Wires run along the axis of a turning robot joint and twist by up to 166° each way. Where they leave the joint's output housing, this part must hold their 4 mm bundle on the axis with a cable tie, and let four thin gauge wires out beside it. It sits in a 30 mm bore in the housing's end face. One part has to serve both sizes of joint. In the larger, only 2 mm of the bore's depth is free, and screw heads lie below that. In the smaller, 3 mm is free near the bore's wall, but heads within 24.5 mm diameter rise to 1 mm below the face. Outside the face there is room for 8 mm, except in one smaller joint of each arm. There the next link's web lies 1 mm outside the face, with an opening for the wires that reaches at least 9 mm from the axis. The part must not touch that web, or torque would pass round the joint's torque gauge. The wires pull with a few newtons. 14,000 are wanted each year.

A ring with one tongue does the job: the ring finds the bore, the tongue reaches in toward the axis, and the rest stays open for the gauge wires. The ring is 29.8 mm across, 3.8 mm high and about 1.4 mm thick, and is bonded in. It sinks 2 mm into the larger joints and 3 mm into the smaller ones. In the smaller ones it so stands 0.8 mm out, which leaves a gap of 0.2 mm to the next link's web. A ring 4 mm high would leave none: if it were slightly high, or sat on glue, it would press on the web and lead torque past the gauge.

The tongue is 4 mm wide and 1.6 mm thick and lies at the ring's outer end, so in the smaller joints it still passes the screw heads by 0.2 mm. It stops 2 mm from the axis, which is half the bundle. There a post of 2 × 4 mm stands 4 mm outward for the tie.

At 14,000 a year it is moulded. PA6 is tough enough for a tightened tie, and the ring and the post have a little draft along the axis. But a close play of 0.04 mm in the bore would be too small for a moulding: PA6 grows by about 0.2 mm over this width as it takes up moisture from the air, and moulding scatters by about 0.1 mm either way, so many rings would not slip in. The ring's width is therefore 29.8 ± 0.1 mm, measured once it has taken up the moisture of room air. That leaves a play of 0.1 to 0.3 mm, which the glue fills.

The part in build123d (millimetres):

```python
"""Wire anchor. The ring's outer end is at z = 0; +z runs into the housing, and the post stands toward -z."""

import math
from build123d import *

PLAY = 0.1  # of the moulded ring in its bore, on the radius, once it has taken up the moisture of room air
ANCHOR_R, ANCHOR_HIGH, ANCHOR_WALL, TIE_POST, TIE_POST_HIGH, BUNDLE_R = 15, 3.8, 1.6, (2, 4), 4, 2


def outline(points, plane=Plane.XZ):
    """A closed sketch through the points; a third number rounds that corner."""
    with BuildSketch(plane) as sketch:
        with BuildLine():
            Polyline([point[:2] for point in points], close=True)
        make_face()
        for u, v, radius in (point for point in points if len(point) > 2):
            fillet(sketch.vertices().sort_by_distance((u, v, 0))[0], radius)
    return sketch.sketch


def prism(points, plane, low, high):
    """The solid of an outline between two heights above its plane."""
    return Solid.extrude(outline(points, plane.offset(low)).face(), plane.z_dir * (high - low))


def oblong(length, width, radius=0, at=(0, 0)):
    """The corners of a rectangle about a point."""
    corners = [(at[0] + u * length / 2, at[1] + v * width / 2) for u, v in ((-1, -1), (1, -1), (1, 1), (-1, 1))]
    return [(*corner, radius) for corner in corners] if radius else corners


def inset(points, by):
    """An anticlockwise outline moved inward; its rounded corners follow."""
    out = []
    for before, (u, v, *radius), after in zip([points[-1], *points], points, [*points[1:], points[0]]):
        first, second = (Vector(u, v) - Vector(*before[:2])).normalized(), (Vector(*after[:2]) - Vector(u, v)).normalized()
        shift = Vector(0, 0, 1).cross(first + second) * by / (1 + first.dot(second))
        out.append((u + shift.X, v + shift.Y, *(max(r - by * math.copysign(1, first.cross(second).Z), 0.6) for r in radius)))
    return out


def tiers(points, plane, *levels):
    """A drafted solid: the outline at each level (height, inset), joined by straight walls."""
    return Solid.make_loft([outline(inset(points, by), plane.offset(high)).wire() for high, by in levels], ruled=True)


def tie_tongue(reach, low, thick, way):
    """Adds a tongue from -x with a post beside the axis, to which the wires are tied."""
    deep, wide = TIE_POST
    add(prism(oblong(reach - BUNDLE_R, wide, at=(-(reach + BUNDLE_R) / 2, 0)), Plane.XY, low, low + thick))
    root = low + thick * (way > 0)
    add(tiers(oblong(deep, wide, 0.8, (-BUNDLE_R - deep / 2, 0)), Plane.XY, (root, 0.05), (root + way * TIE_POST_HIGH, 0.15)))


with BuildPart() as anchor:
    outer, inner = ANCHOR_R - PLAY, ANCHOR_R - ANCHOR_WALL
    revolve(outline([(inner, 0), (outer, 0), (outer - 0.05, ANCHOR_HIGH), (inner + 0.1, ANCHOR_HIGH)]), Axis.Z)
    tie_tongue(inner + 0.5, 0, ANCHOR_WALL, -1)

result = anchor.part
```
